This blade belongs to a two-bladed folding propeller that turns clockwise seen from above and lifts a drone.

- **Pivot:** 23 mm from the motor's axis, parallel to it. The blade swings on a bush 8 mm in diameter and 8 mm long between two plates. A 0.5 mm washer and a disc spring that works in a 0.5 mm gap share that length. Both are 14 mm across.
- **Room:** tip no farther than 270 mm from the motor's axis.
- **Duty:** about 10 N of lift per blade at 3,000 rpm for hours, 21 N at 4,500 rpm for seconds. The motor gives 0.7 N m continuously and 1.4 N m at peak for both blades.
- **Environment:** rain, grit, −20 to 50 °C.

The blades swing out by themselves and fold by hand. Yearly need: 80,000.

The root carries the blade's outward pull and the bending from its lift. A 25 g blade with its centre 108 mm from the axis pulls 0.025 × 0.108 × 471² = 600 N at 4,500 rpm. The eye is 17 mm across, 7 mm thick and bored 8.2 mm, so 62 mm² carries the pull at about 10 MPa. Bending adds more than that, by estimate to about 50 MPa in all at full lift, and needs a test. PA6-GF30 is stiff enough and can be moulded at this volume; laid-up carbon would be stiffer but slow to make.

The tip reaches 266 mm from the axis. The twist gives about 254 mm of pitch: at 173 mm radius the section slopes 7 mm over 30 mm. The chord is widest, 49 mm, at 40 mm from the pivot and narrows to 7.5 mm. Thickness falls from 6.1 to 1.2 mm.

Both edges keep a flat 0.95 mm high, which gives the mould a place to part and the plastic room to fill. The tip curves up by about 5 mm.

The part in FreeCAD (millimetres):

```python
"""Clockwise blade. Origin on the pivot's axis, 23 mm from the motor's, at half the root's thickness; x toward the tip, z up."""

import FreeCAD as App
import Part
from FreeCAD import Vector

SIDES = (1, -1)
ROOT_T = 7
BLADE_LAND = 0.95
BLADE_CAMBER = 0.07
BLADE_EYE = 17
BLADE_BUSH = 8
BLADE_ROWS = [(2, 7.8, -7.8, 0, 0, 6.1), (12, 11, -12.5, 0.8, -3.2, 5.2), (24, 15, -21, 2.5, -12, 4.3), (40, 19, -30, 3, -14, 3.8),
              (62, 19, -29.5, 3.2, -12.5, 3.4), (100, 16.5, -24, 2.8, -8.7, 2.9), (150, 13, -17, 2.2, -4.8, 2.3),
              (195, 9.5, -12, 1.7, -2.3, 1.8), (226, 5, -10.5, 2.2, -0.3, 1.5), (243, -4, -11.5, 6, 4.8, 1.2)]


def turned(profile):
    """Revolves a profile of (diameter, height) about the z axis."""
    points = [Vector(-d / 2, 0, z) for d, z in profile]
    section = Part.Face(Part.makePolygon(points + points[:1]))
    return section.revolve(Vector(0, 0, 0), Vector(0, 0, 1), 360)


def spline(points, parameters):
    curve = Part.BSplineCurve()
    curve.interpolate(Points=points, Parameters=parameters)
    return curve.toShape()


def aerofoil(x, lead, trail, lead_z, trail_z, thick, hand):
    """Cambered section with a small land at both edges."""
    shares, skins = (0, 0.06, 0.16, 0.32, 0.5, 0.75, 1), []
    fulness = (0, 0.52, 0.86, 1, 0.88, 0.5, 0)
    camber = BLADE_CAMBER * max(lead - trail - 12, 0)
    for s in SIDES:
        skins.append([Vector(x, hand * (lead + (trail - lead) * t), lead_z + (trail_z - lead_z) * t + 4 * camber * t * (1 - t)
                             + s * (BLADE_LAND + (thick - BLADE_LAND) * f) / 2) for t, f in zip(shares, fulness)])
    upper, lower = skins
    return Part.Wire([spline(upper, [float(t) for t in shares]), Part.LineSegment(upper[-1], lower[-1]).toShape(),
                      spline(lower[::-1], [1.0 - t for t in shares[::-1]]), Part.LineSegment(lower[0], upper[0]).toShape()])


def blade_wing(hand):
    return Part.makeLoft([aerofoil(*row, hand) for row in BLADE_ROWS], True, False, False, 8)


hand = -1

part = blade_wing(hand)
eye = turned([(0, -ROOT_T / 2), (BLADE_EYE - 0.2, -ROOT_T / 2), (BLADE_EYE, 0), (BLADE_EYE - 0.2, ROOT_T / 2), (0, ROOT_T / 2)])
part = part.fuse(eye).removeSplitter()
part = part.cut(Part.makeCylinder((BLADE_BUSH + 0.2) / 2, 2 * ROOT_T, Vector(0, 0, -ROOT_T)))

result = part
Part.show(result)
```
